The gas spring of a camera boom lies open beside its beam, where it could pinch fingers and collect dirt. Cover it; 200 a year.

Put the origin at the spring's fixed pin, on the beam's face, with x toward the camera. The spring's centre is 39 mm off the face. Its tube, 22 mm thick, reaches x = 180, and a 10 mm rod goes on from there to a pin in the boom's end piece. As the boom moves, the spring swings between level and 7° upward. The fixed pin stands 49 mm off the face.

The end piece is round, with a radius of 50 mm about x = 330, and turns against the beam; its side lies 54 mm off the face. The beam reaches 48 mm above and below, and has 4.5 mm holes through a 5 mm web at x = 40 and 240, z = -28. People grab the boom here, and wipe it.

The cover is a hood, open toward the beam, with a slotted wall toward the boom's end, where the rod has to come out. It stops at x = 255, 25 mm short of the turning end piece. Its outside is 54 mm off the beam, flush with that piece, and leaves 1.5 mm over the tube.

The end piece always stays those 25 mm away, and leaves a finger room. A hood that came within 7 mm of it would pinch one. The 7 mm would hold only at z = 0; toward the upper edge the round piece falls away, and with the boom level the gap would grow to 35 mm. With the boom 85° down, the piece's flat top has turned there and would leave only 11 mm.

The end wall keeps fingers out of the hood. Behind it, with the boom 60° down, 22 mm are free between the rod and the upper wall, and as the boom comes level they close to 6 mm. The wall is 2.5 mm thick and has an 11 mm slot for the rod, too narrow for a finger, 39 mm off the beam and right across the hood. The slot parts the wall in two, so that the hood slips over the rod. The outer part is a lip on the hood. The inner one belongs to the beam, and is asked of its designer: an angle of 2.5 mm aluminium sheet, 33.5 mm high and 83 mm long, bonded to bare metal with its outer face at x = 255. Its 14 mm foot points into the hood, and has a 12 mm round notch for the boss. Without the angle, the 33.5 mm between slot and beam stay open to a finger, so the boom must not go into use before the beam has it.

At the fixed pin the hood is 71 mm wide. It widens to 90 mm at the slotted end, because the rod rises there to z = 36. The outer edges are rounded to 9 mm for the hand.

Two 10 mm bosses stand at z = -28. The spring only swings upward, so below it there is always room. Tapping screws come from the beam's far side and bite 11 mm deep into 3.4 mm holes; no screw shows.

With 2.5 mm walls and long inner bosses at this volume, it is printed in ABS, with its closed face down, and painted.

CAD program (CadQuery, mm):

```python
"""Spring cover. The spring's fixed pin is at x = 312 here, and the beam's face at y = 6; the hood stands off it toward -y."""

import cadquery as cq

BOOM = 642
DRUM = (-48, 4)
BEAM = (6, 38)
SPRING_REACH = 330
SPRING_Y = -33
ROD_SLOT = (SPRING_Y - 5.5, SPRING_Y + 5.5)  # too narrow for a finger; the hood's lip ends at its outer side, the beam's angle at its inner one
HOOD_END = BOOM - 75  # the end piece always stays 25 away
SPRING_COVER_SCREWS = [(BOOM - 290, -28), (BOOM - 90, -28)]


def make_spring_cover():
    start, end, top = BOOM - SPRING_REACH - 36, HOOD_END, DRUM[0]

    def hood(wall):
        body = (
            cq.Workplane("XZ", origin=(0, BEAM[0] + wall, 0))
            .polyline([
                (start + wall, wall - 30),
                (start + 80, wall - 42),
                (end + wall, wall - 45),
                (end + wall, 45 - wall),
                (start + 80, 42 - wall),
                (start + wall, 30 - wall),
            ])
            .close()
            .extrude(BEAM[0] - top)
        )
        body = body.edges("|Y").edges(">>X[1]").fillet(200)
        body = body.edges("|Y").edges("<X").fillet(20)
        return body.faces("<Y").edges("not >X").fillet(9 - wall)

    outer, inner = hood(0), hood(2.5)

    # What is kept here is the outer part of the end wall, a lip outside the rod
    lip = (
        cq.Workplane("XY")
        .box(7.5, ROD_SLOT[0] - top, 100, centered=(False, False, True))
        .translate((end - 2.5, top, 0))
    )
    cover = outer.cut(inner.cut(lip))

    screws = cq.Workplane("XZ", origin=(0, BEAM[0], 0)).pushPoints(SPRING_COVER_SCREWS)
    posts = screws.circle(10 / 2).extrude(BEAM[0] - (top + 1))
    holes = screws.circle(3.4 / 2).extrude(16)
    return cover.union(posts).cut(holes)


result = make_spring_cover()
```
